Between the gearbox and the motor of a small truck drive sits a plate that closes one and carries the other. With its gear-side face as z = 0 and the motor's face at z = 5.2, it centres in a ring gear's 32.02 mm register, 0.8 deep, with pockets 4.15 × 1.9 × 1.6 deep at radius 14.6, at -22.5 and 157.5°; it also centres the motor's 13 mm boss, 4 mm high, and takes two M3 × 5 screws 25 mm apart at 0 and 180° with heads 5 × 2, which need 1.9 mm of seat thickness and must not touch the gears. Four M2.5 tie screws arrive from the gear side on a 28 mm circle at 45° and reach z = 4.6, peak motor torque is 0.075 N m, the drive gets shaken, and 50,000 plates are made a year.

Everything here is a matter of packing screws round a boss within 32 mm. Zinc die casting forms the lugs, the motor-screw seats and the pockets between them to size; the register and the 13.1 mm bore are then turned in one chucking, so the motor shaft runs true to the ring.

The motor screws drop into counterbores 5.4 mm wide and 3.3 deep. Their heads end 1.3 mm below the gear-side face, and about 0.7 mm of wall remains outside each counterbore, which is why the small 5 mm heads matter.

The tie screws thread straight into the plate. They engage 4.6 mm, nearly twice their diameter, and need no nuts. Two lugs clock the plate; the motor's torque puts under 3 N on each.

Pockets 3.2 mm deep open toward the motor and even out the walls. Only the first 1.8 mm of the rim is turned; the rest keeps its casting draft.

CAD program (CadQuery, mm):

```python
"""Rear flange."""

from math import cos, radians, sin, tan
import cadquery as cq

FLANGE_D = 32
REAR_T, REAR_TURNED = 5.2, 1.8  # so much of the rim is turned, the rest stays as cast
EDGE = 0.3  # lead-in chamfer
MOUNT_CIRCLE = 26
TIE_CIRCLE, TIE_ANGLE = 28, 45
TIE_THREAD = 2.5
CAST_DRAFT, PIN_DRAFT, RIM_DRAFT, CAST_FILLET = 3, 2, 1, 0.4
CORING_R, CORING_RIB, CORING_BOSS, CORING_DEPTH = (8.6, 13.4), 1.8, 6.6, 3.2  # pockets that even out the cast walls
REAR_CORING = (TIE_ANGLE, 90, 180 + TIE_ANGLE, 270)
ROUND_CORING_D, ROUND_CORING_R, ROUND_CORING_ANGLE = 2.8, 10.2, 28
LUG_R, LUG_ANGLE, LUG_L, LUG_W, LUG_H = 14.6, 22.5, 4, 1.6, 1.4  # two clock the plate in the ring and take the motor's torque
LUG_DRAFT = 7
MOTOR_SCREW_SPACING = 25
MOTOR_SCREW_HOLE, MOTOR_SCREW_SINK, MOTOR_SCREW_SINK_DEPTH = 3.3, 5.4, 3.3
CAN_BOSS_D = 13
CAN_BOSS_CORNER = 0.5
CAN_BOSS_PLAY = 0.1  # in the plate's bore; the motor's bush, pressed into the boss, swells it by 0.07 of this


def polar(r, angle):
    return (r * cos(radians(angle)), r * sin(radians(angle)))


def half_section(*corners):
    """Half of a turned section, as (radius, z) corners, turned about the z axis."""
    return cq.Workplane("XZ").polyline(corners).close().revolve(360, (0, 0, 0), (0, 1, 0))


def coring(face, angles):
    """Pockets between a flange's screw bosses, one after each of these angles."""
    floor = (
        cq.Sketch()
        .circle(CORING_R[1])
        .circle(CORING_R[0], mode="s")
        .polygon([(0, 0), polar(FLANGE_D, 0), polar(FLANGE_D, TIE_ANGLE), (0, 0)], mode="i")
        .push([polar(MOUNT_CIRCLE / 2, 0), polar(MOUNT_CIRCLE / 2, TIE_ANGLE)])
        .circle(CORING_BOSS / 2, mode="s")
        .reset()
        .rect(2 * FLANGE_D, CORING_RIB, mode="s")
        .rect(2 * FLANGE_D, CORING_RIB, angle=TIE_ANGLE, mode="s")
        .vertices()
        .fillet(0.55)
        .reset()
    )
    pocket = (
        cq.Workplane("XY", origin=(0, 0, face - CORING_DEPTH))
        .placeSketch(floor)
        .extrude(CORING_DEPTH, taper=-CAST_DRAFT)
        .faces("<Z")
        .edges()
        .fillet(CAST_FILLET)
    )
    return [pocket.rotate((0, 0, 0), (0, 0, 1), angle) for angle in angles]


def lugs():
    """Two lugs on the face at z = 0, pointing down."""
    return (
        cq.Workplane("XY")
        .polarArray(LUG_R, -LUG_ANGLE, 360, 2)
        .slot2D(LUG_L, LUG_W, 90)
        .extrude(LUG_H, taper=LUG_DRAFT)
        .mirror("XY")
    )


def round_coring():
    """Small pockets to each side of the motor screws."""
    pocket = (
        cq.Workplane("XY", origin=(0, 0, REAR_T - CORING_DEPTH))
        .circle(ROUND_CORING_D / 2)
        .extrude(CORING_DEPTH, taper=-CAST_DRAFT)
        .faces("<Z")
        .edges()
        .fillet(CAST_FILLET)
    )
    return [
        pocket.translate((*polar(ROUND_CORING_R, middle + side), 0))
        for middle in (0, 180)
        for side in (-ROUND_CORING_ANGLE, ROUND_CORING_ANGLE)
    ]


def motor_screw_seats():
    """Counterbores and holes, cast to size."""
    sink, hole, floor, draft = MOTOR_SCREW_SINK / 2, MOTOR_SCREW_HOLE / 2, MOTOR_SCREW_SINK_DEPTH, tan(radians(PIN_DRAFT))
    seat = half_section(
        (0, 0),
        (sink + draft * floor, 0),
        (sink, floor),
        (hole + draft * (REAR_T - floor), floor),
        (hole, REAR_T),
        (0, REAR_T),
    )
    return [seat.translate((*polar(MOTOR_SCREW_SPACING / 2, a), 0)) for a in (0, 180)]


def rear_flange_back():
    """Section of the side that stays as cast, from the turned register round to the bore's chamfer."""
    rim, bore = FLANGE_D / 2 - tan(radians(RIM_DRAFT)) * (REAR_T - EDGE - REAR_TURNED), (CAN_BOSS_D + CAN_BOSS_PLAY) / 2
    return [(FLANGE_D / 2, REAR_TURNED), (rim, REAR_T - EDGE), (rim - EDGE, REAR_T), (bore + CAN_BOSS_CORNER, REAR_T)]


r, bore = FLANGE_D / 2, (CAN_BOSS_D + CAN_BOSS_PLAY) / 2
part = half_section((bore, 0), (r - EDGE, 0), (r, EDGE), *rear_flange_back(), (bore, REAR_T - CAN_BOSS_CORNER))
for pocket in coring(REAR_T, REAR_CORING) + round_coring() + motor_screw_seats():
    part = part.cut(pocket)

result = (
    part.union(lugs())
    .faces(">Z")
    .workplane(origin=(0, 0, 0))
    .polarArray(TIE_CIRCLE / 2, TIE_ANGLE, 360, 4)
    .hole(TIE_THREAD)
)
```
